In a cryptex dial, this inner ring decides whether the lock opens; a lettered ring goes round it in any of 26 positions. It turns on a 35 mm tube, in a stack of six at 12.5 mm pitch with 0.1 mm gaps. From its underside, a lug 3 mm wide reaches out to radius 19.8 mm between heights 3.5 and 8 mm. The lug must pass down through the ring at one angle only, and at all others be stopped within 1.5 mm under 150 N, which the ring hands on to the one below. The lettered ring is 9.4 mm wide, with a bore of 47.3 mm at the top and 46.7 mm at the bottom, and one round rib of radius 1.45 mm, centred 24.2 mm off axis at the top. Spring fingers stand at radius 18.25 mm and must yield as the ring slides on. No outside mark may betray the angle, and a ring put on backward must show. Two pads on the tube, out to radius 19 mm, come down to 11.45 mm above the top ring's underside. We need 300,000 a year.

Zinc, die cast along the axis, forms the lip, flutes and gate together. The bore is 35.3 mm, for 0.15 mm of play a side. The lip is 2.4 mm thick, so the lug meets it after 1.1 mm. Even if only the 3 mm under the lug worked, it would bend at 150 × 2.4/(3 × 2.4²/6) = 125 MPa, below zinc's yield of about 220.

One gate, 5 mm wide, leaves the lug 1 mm a side. One letter off, the lug stands wholly on solid lip. Both edges of the lip are bevelled to radius 18.45 mm, so they ride over the fingers.

Outside are 26 flutes, 0.9 mm deep, and a flange 2.8 mm thick. The space beside the flange is 9.6 mm, so the lettered ring stays free while the code rings carry the load.

A 1.2 mm spigot below enters the next ring's hollow. Turned over, it holds the stack apart; on the top ring, which has none above it, it meets the tube's two pads and holds the ring 2.15 mm low. The casting is fed on the spigot's end, where no scar shows.

CAD program (CadQuery, mm):

```python
"""Code ring."""

from math import cos, radians, sin, tan
import cadquery as cq


def lean(depth, angle):
    return depth * tan(radians(angle))


DRAFT_OUT = 1
DRAFT_IN = 1.8
PLAY = 0.15
FIELDS = 26
DIAL_PITCH = 12.5
DIAL_GAP = 0.1
DIAL_H = DIAL_PITCH - DIAL_GAP
FLANGE_R, FLANGE_T = 24.3, 2.8
FLUTED_W = DIAL_H - FLANGE_T
CREST_R, FLUTE_R, FLUTE_AT = 23.5, 1.6, 24.2
LIP_T, LAND, LEAD_IN, HOLLOW_R = 2.4, 1.2, 0.8, 21.7
GATE_W, GATE_R, GATE_FLARE = 5, 20.5, 10
SPIGOT_R, SPIGOT_H = 20.2, 1.2  # it enters the next dial's hollow, so the dials stack one way only
LEAN = 8
TUBE_R = 17.5


def flute(radius):
    """A round bar along the code ring's drafted side, up to its flange."""
    way = cq.Vector(lean(FLUTED_W, DRAFT_IN), 0, FLUTED_W)
    circle = cq.Wire.makeCircle(radius, cq.Vector(FLUTE_AT - way.x, 0, 0), cq.Vector(0, 0, 1))
    return cq.Solid.extrudeLinear(cq.Face.makeFromWires(circle), way)


def gate(radius, width, above, below):
    """The notch that lets the lugs pass: narrowest at z = 0, and flared below, where they come in."""
    outline = cq.Sketch().rect(radius, width).vertices().fillet(0.4)
    waist = cq.Workplane("XY", origin=(radius / 2, 0, 0)).placeSketch(outline)
    return waist.extrude(above, taper=-DRAFT_IN).union(waist.extrude(-below, taper=-GATE_FLARE))


bore, spread = TUBE_R + PLAY, lean(FLUTED_W, DRAFT_IN)
floor_r, bevel = HOLLOW_R - lean(DIAL_H - LIP_T, DRAFT_IN), 0.4

# both edges of the lip are bevelled, to ride over the spring's fingers
ring = (
    cq.Workplane("XZ")
    .polyline([
        (bore, 0),
        (bore + LEAD_IN, -SPIGOT_H),
        (SPIGOT_R - lean(SPIGOT_H, LEAN), -SPIGOT_H),
        (SPIGOT_R, 0),
        (CREST_R - spread, 0),
        (CREST_R, FLUTED_W),
        (FLANGE_R - lean(FLANGE_T, DRAFT_OUT), FLUTED_W),
        (FLANGE_R, DIAL_H),
        (HOLLOW_R, DIAL_H),
        (floor_r + bevel * sin(radians(DRAFT_IN)), LIP_T + bevel * cos(radians(DRAFT_IN))),
        (floor_r - bevel, LIP_T),
        (bore + LEAD_IN, LIP_T),
        (bore + lean(LAND, DRAFT_IN), LAND),
    ])
    .close()
    .revolve(360, (0, 0, 0), (0, 1, 0))
)
flutes = cq.Workplane("XY").polarArray(0, 0, 360, FIELDS).eachpoint(flute(FLUTE_R))

result = ring.cut(flutes).cut(gate(GATE_R, GATE_W, LIP_T + 1, SPIGOT_H))
```
